Each pole's arc chamber needs two side cheeks, 600,000 a year in all. They carry the seven steel arc plates and shield the chamber's plastic walls from the arc of a 10 kA fault. They must insulate.

Positions are in mm: x from the chute's centre toward the line end, z from the mounting plate.

- Arc plates: 15 wide between the cheeks, at z = 14.4 to 31.2 in steps of 2.8. Each has two lugs a side, 3 x 1.2, at x = ±3.5. Their riveted heads stand 0.6 proud.
- Chamber: 18.5 wide, x = -8.5 to +8.5, with a ledge at z = 10 to stand on.
- Cover: its roof is at z = 53.5, but in the centre pole only 47 for x below 2.4. A cross wall hangs down to z = 36 between x = -8.6 and -7.0.
- The open contact arm reaches z = 33.6.

The cover, once fitted, should trap the cheeks. One shape must suit all poles.

Each side of the chamber offers (18.5 - 15) / 2 = 1.75 mm for cheek and lug heads. Fibre 1 mm thick with 0.6 mm heads takes 1.6 mm. Vulcanised fibre insulates and gives off gas in the arc, which helps to cool it. A hardened compound die blanks the outline and pierces the slots in one stroke; steel rule cannot be bent to slots this narrow.

The 14 slots measure 3.1 x 1.3 mm, 0.1 mm over the lugs, with webs of 1.5 mm between levels.

The cheek is 16.8 mm long and stands on the ledge at z = 10. At the line end a tongue 4.9 mm wide rises to 53.2, 0.3 mm under the roof, so the cover traps it. The rest stays below z = 46, which clears the low roof of the centre pole and lets one shape serve everywhere. Its top slopes down to z = 40 toward the mechanism, still above the open arm. A step at that end, from z = 34.5, makes room for the cover's cross wall.

The part in FreeCAD (millimetres):

```python
"""Chute cheek."""

import FreeCAD as App
import Part
from FreeCAD import Vector

DECK = 56
DECK_T = 2.5
PIN_PLAY = 0.1
SIDES = (-1, 1)
CHUTE_LEDGE = 10
FIBRE = 1
FIBRE_PLAY = 0.3
CHEEK_L = 16.8
PLATE_T = 1.2
PLATES_Z = [14.4 + 2.8 * k for k in range(7)]
LUG_X = 3.5
LUG_W = 3
CHEEK_TOP = DECK - DECK_T - FIBRE_PLAY
CHEEK_OUTLINE = [(-CHEEK_L / 2, CHUTE_LEDGE), (CHEEK_L / 2, CHUTE_LEDGE), (CHEEK_L / 2, CHEEK_TOP), (3.5, CHEEK_TOP),
                 (2.5, 46), (-6.5, 40), (-6.5, 35.7), (-CHEEK_L / 2, 34.5)]
CORNER_R = 0.5
CHEEK_SLOTS = [(i * LUG_X, z) for i in SIDES for z in PLATES_Z]
CHEEK_SLOT = (LUG_W + PIN_PLAY, PLATE_T + PIN_PLAY)


points = [Vector(x, -FIBRE / 2, z) for x, z in CHEEK_OUTLINE]
cheek = Part.Face(Part.makePolygon(points + points[:1])).extrude(Vector(0, FIBRE, 0))
corners = [e for e in cheek.Edges if e.BoundBox.YLength > FIBRE / 2]
cheek = cheek.makeFillet(CORNER_R, corners)

slot_w, slot_h = CHEEK_SLOT
slots = [Part.makeBox(slot_w, 2 * FIBRE, slot_h, Vector(x - slot_w / 2, -FIBRE, z - slot_h / 2))
         for x, z in CHEEK_SLOTS]
cheek = cheek.cut(slots)

result = cheek
Part.show(result)
```
